- Inner wall of the wheel housing at one end of a travelling hoist carriage, which is a welded frame. Six a year, damp cellar.
- Datum: the wall's outboard face, mid-length, at the height of the cross members' underside.
- It joins front and rear cross members, whose inner faces are 472 from mid-length. Their bottom flanges reach 80 inward from the outer faces and are 8 thick.
- A top sheet closes the housing; its underside is at 382.
- Two wheel axles end against the outboard face, 380 either side of mid-length at height 222.5, each held by an M16 bolt. Each brings up to 1.2 kN upward.
- Two bolts stand on the front flange, 432 forward, 25 and 53 inboard of the face; they need spanner room.
- Inboard, a terminal box takes M6 screws 162 either side at height 300, and an earth wire an M6 screw 250 to the rear at 255.

This wall gathers two axle ends and ties them to the cross members, so I make it one folded sheet, 944 long, that fits between those members and under the top sheet. It is 8 mm S235, laser cut, folded once and welded in, then painted with the frame.

The wheels sit only 92 mm from the ends, so bending is slight. At the bolt, 1.2 kN on 16 x 8 mm is 9 N/mm². The thickness also gives M6 threads eight turns for the box and the earth screw, without nuts. The axle holes are 17.5, plain clearance for M16.

An 80 mm foot, folded inboard with a 10 mm inside radius, stiffens the lower edge. It runs 12 mm above the cross members' flanges and would cover the two bolts at the front. I therefore cut the foot and the lowest 60 mm of wall away at both ends, 72 mm long, which leaves the bolts open to a spanner. Two windows of 110 x 50 lie 180 either side of the middle.

CAD program (FreeCAD, mm):

```python
"""Left truck web. The origin is at the foot's underside, 20 above the brief's datum; x points outboard, y forward and z up."""

import math
import FreeCAD as App
import Part
from FreeCAD import Vector

X = Vector(1, 0, 0)
BOTH = (-1, 1)
CLEAR = {5: 5.5, 6: 6.6, 8: 9, 10: 11, 12: 13.5, 16: 17.5}  # ISO 273 medium
BEAM_Z = 2800
BEAM_H = 240
BEAM_TOP = BEAM_Z + BEAM_H
RAIL_H = 20
CAR_Y = 480
CAR_T, CAR_R, CAR_FLANGE = 8, 10, 80
CAR_ROOM = CAR_Y - CAR_T
TRUCK_Z, TRUCK_TOP, TRUCK_WINDOW, TRUCK_WINDOW_Y, TRUCK_WINDOW_Z = 2920, 3290, (110, 50), 180, 2995
WHEEL_D = 125
WHEEL_Y = 380
WHEEL_Z = BEAM_TOP + RAIL_H + WHEEL_D / 2
CARRIAGE_BOX = (300, 120, 75)  # length, width and height of a bought box with a fixing ear at each end
EAR_OUT = 12
CARRIAGE_BOX_Z = 3200
EARTH_ASIDE = 45
EARTH_WIRE_L = 100
CAR_EARTH_AT = (CARRIAGE_BOX[0] / 2 + EARTH_WIRE_L, CARRIAGE_BOX_Z - EARTH_ASIDE)


def ears(unit):
    return [s * (unit[0] / 2 + EAR_OUT) for s in BOTH]


def drill(points, into, d, depth):
    """Cutters for holes that start at the points."""
    return [Part.makeCylinder(d / 2, depth, Vector(*p), into) for p in points]


def window(ys, zs, radius):
    """A cutter between two y and two z, as deep as the flange, with rounded corners."""
    box = Part.makeBox(CAR_FLANGE, abs(ys[1] - ys[0]), abs(zs[1] - zs[0]), Vector(-CAR_FLANGE, min(ys), min(zs)))
    corners = [e for e in box.Edges if e.BoundBox.XLength > CAR_FLANGE / 2]
    return box.makeFillet(radius, corners)


def folded(width, height, t, radius):
    """The section of a bent sheet in the XZ plane, with its outer corner at the origin."""
    outer = radius + t
    c = math.sqrt(0.5)

    def bend(r):
        return Vector(-outer + r * c, 0, outer - r * c)

    p = [
        Vector(-width, 0, 0),
        Vector(-outer, 0, 0),
        Vector(0, 0, outer),
        Vector(0, 0, height),
        Vector(-t, 0, height),
        Vector(-t, 0, outer),
        Vector(-outer, 0, t),
        Vector(-width, 0, t),
    ]
    return Part.Face(Part.Wire([
        Part.LineSegment(p[0], p[1]).toShape(),
        Part.Arc(p[1], bend(outer), p[2]).toShape(),
        Part.LineSegment(p[2], p[3]).toShape(),
        Part.LineSegment(p[3], p[4]).toShape(),
        Part.LineSegment(p[4], p[5]).toShape(),
        Part.Arc(p[5], bend(radius), p[6]).toShape(),
        Part.LineSegment(p[6], p[7]).toShape(),
        Part.LineSegment(p[7], p[0]).toShape(),
    ]))


def truck_web(taps):
    section = folded(CAR_FLANGE, TRUCK_TOP - CAR_T - TRUCK_Z, CAR_T, CAR_R)
    section.translate(Vector(0, -CAR_ROOM, 0))
    web = section.extrude(Vector(0, 2 * CAR_ROOM, 0))
    cutters = []
    length, height = TRUCK_WINDOW
    z = TRUCK_WINDOW_Z - TRUCK_Z
    for s in BOTH:
        y = s * TRUCK_WINDOW_Y
        cutters.append(window((y - length / 2, y + length / 2), (z - height / 2, z + height / 2), 5))
    for s in BOTH:  # spanner room for the two bolts on the front flange; the rear end is cut alike
        cutters.append(window((s * (CAR_Y - CAR_FLANGE), s * CAR_Y), (-20, 60), 5))
    cutters += drill([(0, s * WHEEL_Y, WHEEL_Z - TRUCK_Z) for s in BOTH], -X, CLEAR[16], CAR_T)
    cutters += drill([(0, y, z - TRUCK_Z) for y, z in taps], -X, 6, CAR_T)
    return web.cut(cutters).removeSplitter()


def make_left_truck_web():
    return truck_web([(y, CARRIAGE_BOX_Z) for y in ears(CARRIAGE_BOX)] + [(-CAR_EARTH_AT[0], CAR_EARTH_AT[1])])


result = make_left_truck_web()
Part.show(result)
```
